A motor swings this curved door 100° about an upright hinge to open the upper right compartment of a delivery robot. From the axis of the cabinet's R140 corner, the hinge is 126 mm outboard and 18 mm forward, the door's edge at the 2 mm wide centre seam is 65 mm inboard, where the front is a bow of R434, and the door reaches 73.6° round the corner; it is 294 mm high with an R60 top outer corner, and the jamb's edge is 20.1 mm from the hinge. At 45°, a steel hinge plate offers its face 124 mm from the corner's axis and a lock striker offers its own 90 mm out, near the free edge; foam seals 7 mm thick, with their backs 16 mm inside the skin, need about 30% squeeze at top and bottom, a knock is limited to 2.5 N m, and 1,500 are made a year.

Two curvatures, ribs and slanted bosses in one piece call for injection moulding in ABS, with a 3 mm wall.

Five level ribs stiffen the curve. They end 11 mm inside the skin, so the outermost two squeeze the seals from 7 to 5 mm, or 29%. Toward the hinge they run out to just above the wall, where the door must pass the jamb; the top one runs out sooner, at the rounded corner.

The inside is also cut back to 22.3 mm about the hinge axis. That clears the jamb's edge by 2.2 mm through the whole swing.

Four bosses meet the hinge plate, in two pairs 170 mm apart in height, and two meet the striker. All stand along the 45° direction, which is also the mould's pull, and have pilots for self-tapping screws driven from inside, so no screw shows.

CAD program (build123d, mm):

```python
"""Upper right door. The origin is at the robot's centre on the floor, with x to the right and the front toward -y; the corner's axis stands at x = 66, y = -108.
The door is drawn at the lower tier's height, 304 below its own place."""

from functools import cache
from math import asin, cos, degrees, radians, sin, tan
from build123d import *

HALF_W, HALF_L, CORNER_R, SIDE_Y = 206, 255.5, 140, 108
PLAN = (HALF_W, HALF_L, CORNER_R, SIDE_Y)
WALL = 3
DOOR_Z = 301
DOOR_H = 294
SEAM = 2
DOOR_TOP, DOOR_MID = DOOR_Z + DOOR_H, DOOR_Z + DOOR_H / 2
DOOR_ANGLE = 73.6
DOOR_R = 60
EDGE_ANGLE = 61
HINGE = (192, -126)
DOOR_PULL = 45
DOOR_RIB = 11
DOOR_SCREW_U = (2, 18)
DOOR_SCREW_Z = 85
LEAF_REACH = 124
RIB_ENDS, JAMB_RELIEF = (48, 68), 22.3  # the door is cut back inside to this radius about its hinge, and passes the jamb with 2.2
LOCK_X = (28, 68)
BOLT_AT = (sum(LOCK_X) / 2, -222)
STRIKER_REACH = 22
STRIKER_SCREW_Z = (563, 549)
SIDES = (-1, 1)
CENTRED = (Align.CENTER, Align.CENTER, Align.MIN)


def end_radius(shape=PLAN):
    half_w, half_l, r, side_y = shape
    rise = half_l - side_y - r
    return r + ((half_w - r) ** 2 + rise**2) / (2 * rise)


def blend_angle(shape=PLAN):
    """Where the bowed end runs into the corner, from straight ahead."""
    return degrees(asin((shape[0] - shape[2]) / (end_radius(shape) - shape[2])))


def swung(centre, r, angle):
    """A point r from a centre, at an angle from straight ahead toward the right."""
    return (centre[0] + r * sin(radians(angle)), centre[1] - r * cos(radians(angle)))


def on_corner(angle, inset=0.0, shape=PLAN):
    half_w, _, r, side_y = shape
    return swung((half_w - r, -side_y), r - inset, angle)


def plan(inset=0.0, z=0.0, shape=PLAN):
    """The body's outline, set in by inset, as a face at height z."""
    half_w, half_l, _, side_y = shape
    arc = [on_corner(a, inset, shape) for a in (blend_angle(shape), 45, 90)]
    edges = [Edge.make_three_point_arc(*[(sx * x, sy * y, z) for x, y in arc]) for sx in SIDES for sy in SIDES]
    for s in SIDES:
        edges.append(Edge.make_three_point_arc((-arc[0][0], s * arc[0][1], z), (0, s * (inset - half_l), z), (arc[0][0], s * arc[0][1], z)))
        edges.append(Edge.make_line((s * (half_w - inset), -side_y, z), (s * (half_w - inset), side_y, z)))
    face = Face(Wire.combine(edges)[0])
    return face if face.normal_at().Z > 0 else -face


@cache
def prism(inset, z0, z1, taper=0.0, shape=PLAN):
    with BuildPart() as p:
        extrude(plan(inset, z0, shape), z1 - z0, taper=taper)
    return p.part


def facing(angle, z=0.0):
    """An upright plane at the centre of the front right corner that looks out at that angle."""
    a = radians(angle)
    return Plane((*on_corner(0, CORNER_R), z), (cos(a), sin(a), 0), (sin(a), -cos(a), 0))


def level(z):
    return Plane.XY.offset(z)


def front_field(angle, z0, z1, top_r=0.0, bottom_r=0.0, x0=None):
    """A field of the front, out to that angle of the corners: both sides, or the right one from x0."""
    reach = CORNER_R * sin(radians(angle - EDGE_ANGLE))
    with BuildPart() as p:
        with BuildSketch(facing(EDGE_ANGLE).offset(-40)) as s:
            Polygon((-260, z0), (reach, z0), (reach, z1), (-260, z1), align=None)
            for r, k in ((top_r, -1), (bottom_r, 0)):
                if r:
                    fillet(s.vertices().group_by(Axis.X)[-1].sort_by(Axis.Y)[k], r)
        extrude(amount=220)
        split(bisect_by=Plane.YZ.offset(x0 or 0))
        if x0 is None:
            mirror(about=Plane.YZ)
    return p.part


def holes(plane, points, d, depth=12):
    """Round holes about a plane, as one cutter."""
    with BuildPart() as p:
        with BuildSketch(plane):
            with Locations(*points):
                Circle(d / 2)
        extrude(amount=depth / 2, both=True)
    return p.part


def cone(plane, points, d, length, taper=1.0):
    """Drafted bosses or cored holes, d across on the plane."""
    with BuildPart() as p:
        with Locations(plane):
            with Locations(*points):
                Cone(d / 2, d / 2 - length * tan(radians(taper)), length, align=CENTRED)
    return p.part


DOOR_SCREWS = [(u, DOOR_MID + s * DOOR_SCREW_Z) for u in DOOR_SCREW_U for s in SIDES]
BOLT_U, _, BOLT_N = facing(DOOR_PULL).to_local_coords(Vector(BOLT_AT))
STRIKER_SEAT, STRIKER_SCREWS = facing(DOOR_PULL).offset(BOLT_N + STRIKER_REACH), [(BOLT_U, z) for z in STRIKER_SCREW_Z]
RIB_Z = [DOOR_Z + 2 + k * (DOOR_H - 4) / 4 for k in range(5)]  # the outer two meet the seals


def door(top_r):
    """The right door of the lower tier's height, with its top corner rounded by top_r."""
    seat, bow, corner = facing(DOOR_PULL).offset(LEAF_REACH), (0, end_radius() - HALF_L), on_corner(0, CORNER_R)
    full, low = [DOOR_RIB] * len(RIB_Z), [WALL + 0.6] * len(RIB_Z)  # the ribs run out low where the door passes the jamb
    runs = [(bow, end_radius(), 0, blend_angle(), full), (corner, CORNER_R, blend_angle(), RIB_ENDS[0], full),
            (corner, CORNER_R, *RIB_ENDS, full[1:] + low[:1] if top_r else full), (corner, CORNER_R, RIB_ENDS[1], 80, low)]
    with BuildPart() as p:
        for centre, r, start, end, ribs in runs:
            with BuildSketch(Plane((*centre, 0), (*swung((0, 0), 1, start), 0), (-cos(radians(start)), -sin(radians(start)), 0))):
                inside = [(r - depth, z + dz) for z, rib in zip(RIB_Z, ribs) for depth, dz in ((WALL, -1), (rib, (rib - WALL) / 32 - 1), (rib, 1 - (rib - WALL) / 32), (WALL, 1))]
                Polygon((r, DOOR_TOP), (r - WALL, DOOR_TOP), *reversed(inside), (r - WALL, DOOR_Z), (r, DOOR_Z), align=None)
            revolve(axis=Axis((*centre, 0), (0, 0, 1)), revolution_arc=end - start)
        add(front_field(DOOR_ANGLE, DOOR_Z, DOOR_TOP, top_r=top_r, x0=SEAM / 2), mode=Mode.INTERSECT)
        add(holes(level(DOOR_MID), [HINGE], 2 * JAMB_RELIEF, DOOR_H + 2), mode=Mode.SUBTRACT)
        # bosses for leaf and striker; a lower door is turned over for the left side, so it has the striker's at both ends
        strikers = STRIKER_SCREWS + ([] if top_r else [(u, 2 * DOOR_MID - z) for u, z in STRIKER_SCREWS])
        for plane, points, length in ((seat, DOOR_SCREWS, 16), (STRIKER_SEAT, strikers, 20)):
            add(cone(plane, points, 7, length, -1) & prism(1, 0, 700))
            add(cone(plane, points, 2.9, 11, 0.5), mode=Mode.SUBTRACT)
    return p.part


@cache
def make_upper_right_door():
    return door(DOOR_R)


result = make_upper_right_door()
```
